This deck joins the side walls of a floor-standing tissue processor, 514 mm apart, and carries its pump and electronics above a wax oven whose lagging ends at z 781. From the floor under the middle of the front (x right, y back), its top lies at z 785 and takes a splash wall at x 26, air pump (-175, 478), air valve (-85, 545), supply (195, 402), computer (184, 590), relays (62 and 114, 420) and controller (140, 225); a selector valve hangs at (0, 560) under its motor, with a 105 N spring between, and a 14 mm drain fitting passes at (-162, 394). M4 earth studs stand on the deck at (112, 548), (-215, 250), (-75, 620) and (195, 515) and hang under it at (235, 520); cables and hoses pass at (-190, 590), (-40, 462) and (85, 497). At y 50, z 797 it holds a flap magnet (x 0) and stops for three baths (x -112, 50, 212) whose rims reach z 769, and at y 640, z 770 a connector panel with fuse holders from z 797 up; 400 a year.

The brief asks for one level floor with units on both faces and fixings along two edges. I laser-cut it from 1.9 mm DC01 steel and bend it. Pressed-in nuts and standoffs let most units be fixed from above, with no nut to hold below.

The sides turn up 22 mm and are welded to the walls. The front turns up 25 mm and carries the magnet and the stops. Turned down, it would reach z 760, 9 mm below the baths' rims, and block them. The rear turns down 24 mm to meet the connector panel's screws. Turned up, it would reach z 807 and foul the fuse holders.

A 20.2 mm hole centres the motor. Four screws on a 20 mm square hold the motor and four on a 90 mm square hold the valve, so the spring's 105 N stays within this small area. A 40 mm hole leaves 13 mm all round the drain fitting; three more take grommets for cables and hoses.

CAD program (OpenSCAD, mm):

```openscad
// Middle deck.

$fn = 96;
eps = 0.01;

FRAME_T = 1.9;
PANEL_T = 1.21;
CLINCH4 = 5.4;
STUD_HOLE = 4;
STANDOFF_HOLE = 4.2;
INNER = 257;
FRONT = 50;
REAR = 643;
BACK = REAR - PANEL_T;  // outer face of the connector panel
MID_Z = 785;
MID_UNDER = MID_Z - FRAME_T;
OVEN_BACK = 364;
BATH_X = [-162, 0, 162];
BATH_STOP_X = 50;
GALLERY_Y = 28;
CATCH_Z = 797;
DRAIN_AT = [BATH_X[0], OVEN_BACK + FRAME_T + GALLERY_Y];  // the drain fitting
VALVE = [0, 560];
VALVE_SCREWS = [for (x = [-45, 45], y = [-45, 45]) [x, y]];
GEARBOX_SCREWS = [for (x = [-10, 10], y = [-10, 10]) [x, y]];
PUMP = [-175, 478];
AIR_VALVE = [-85, 545];
SUPPLY = [195, 402];
COMPUTER = [184, 590];
BOARD = [140, 225];
RELAYS = [[62, 420], [114, 420]];
PUMP_FEET = [[-48, -22], [48, 22]];
AIR_FEET = [[0, -26], [0, 26]];
RELAY_FEET = [[0, -23.8], [0, 23.8]];
COMPUTER_FEET = [[22, -35], [22, 25]];
SUPPLY_FEET = [for (x = [-38.5, 38.5], y = [-58.5, 58.5]) [x, y]];
BOARD_FEET = concat([for (x = [-69, 69], y = [-79, 0, 79]) [x, y]], [[0, 79]]);
DECK_EARTHS = [[112, 548], [-215, 250], [-75, 620], [235, 520], [195, 515]];
GROMMETS = [[-190, 590], [-40, 462], [85, 497]];
REAR_SCREWS = [[71, 770]];
PLATE_SCREWS = [[-240, 770], [-10, 770]];

function about(centre, points) = [for (p = points) centre + p];

UNIT_SCREWS = concat(
    about(PUMP, PUMP_FEET),
    about(AIR_VALVE, AIR_FEET),
    about(COMPUTER, COMPUTER_FEET),
    [for (r = RELAYS) each about(r, RELAY_FEET)]
);
STOP_PIVOTS = [for (x = BATH_X) [x + BATH_STOP_X, CATCH_Z]];

edge = INNER - 3 * FRAME_T;
rear = BACK - FRAME_T;

module block(xs, ys, zs) {
    translate([xs[0], ys[0], zs[0]])
        cube([xs[1] - xs[0], ys[1] - ys[0], zs[1] - zs[0]]);
}

// Vertical holes through the deck sheet, at [x, y].
module deck_holes(points, d) {
    for (p = points)
        translate([p[0], p[1], MID_UNDER - eps])
            cylinder(d = d, h = FRAME_T + 2 * eps);
}

// Holes along y through a flange whose front face is at y, at [x, z].
module flange_holes(y, points, d) {
    for (p = points)
        translate([p[0], y - eps, p[1]])
            rotate([-90, 0, 0])
                cylinder(d = d, h = FRAME_T + 2 * eps);
}

// A square bend of inside radius t and its leg. The outer corner line is
// centred on the x axis, the sheet lies toward +y and the leg toward +z.
module flange(length, height, t) {
    rotate([90, 0, 90])
        linear_extrude(length, center = true) {
            intersection() {
                translate([2 * t, 2 * t])
                    difference() {
                        circle(2 * t);
                        circle(t);
                    }
                square(2 * t);
            }
            translate([0, 2 * t])
                square([t, height - 2 * t]);
            // tab that runs into the sheet
            translate([2 * t, 0])
                square([eps, t]);
        }
}

// A level sheet with its outer face at z, and flanges of the given heights
// at the sides and front. Corners are closed, with a relief at the root.
module pan(half, ys, z, t, sides, front) {
    x1 = half - 2 * t;
    y0 = ys[0] + 2 * t;
    y1 = ys[1];
    relief = max(t / 2, 0.6);
    leg = z + 2.5 * t;

    block([-x1, x1], [y0, y1], [z, z + t]);

    for (side = [-1, 1]) {
        translate([side * half, (y0 + relief + y1) / 2, z])
            rotate([0, 0, side * 90])
                flange(y1 - y0 - relief, sides, t);
        block(side > 0 ? [half - t, half] : [-half, -half + t],
              [ys[0] + t + 0.5, y1], [leg, z + sides]);
    }

    translate([0, ys[0], z])
        flange(2 * (x1 - relief), front, t);
    block([-half, half], [ys[0], ys[0] + t], [leg, z + front]);
}

difference() {
    union() {
        pan(INNER, [FRONT, rear - 2 * FRAME_T], MID_UNDER, FRAME_T, sides = 22, front = 25);
        translate([0, rear, MID_Z])
            rotate([180, 0, 0])
                flange(2 * edge, 24, FRAME_T);
    }
    deck_holes(UNIT_SCREWS, CLINCH4);
    deck_holes(concat(about(SUPPLY, SUPPLY_FEET), about(VALVE, GEARBOX_SCREWS)), 3.4);
    deck_holes(about(BOARD, BOARD_FEET), STANDOFF_HOLE);
    deck_holes(about(VALVE, VALVE_SCREWS), 5.5);
    deck_holes(DECK_EARTHS, STUD_HOLE);
    deck_holes([VALVE], 20.2);
    deck_holes(concat(GROMMETS, [DRAIN_AT]), 40);
    flange_holes(FRONT, concat([[0, CATCH_Z]], STOP_PIVOTS), CLINCH4);
    flange_holes(rear - FRAME_T, concat(PLATE_SCREWS, REAR_SCREWS), CLINCH4);
}
```
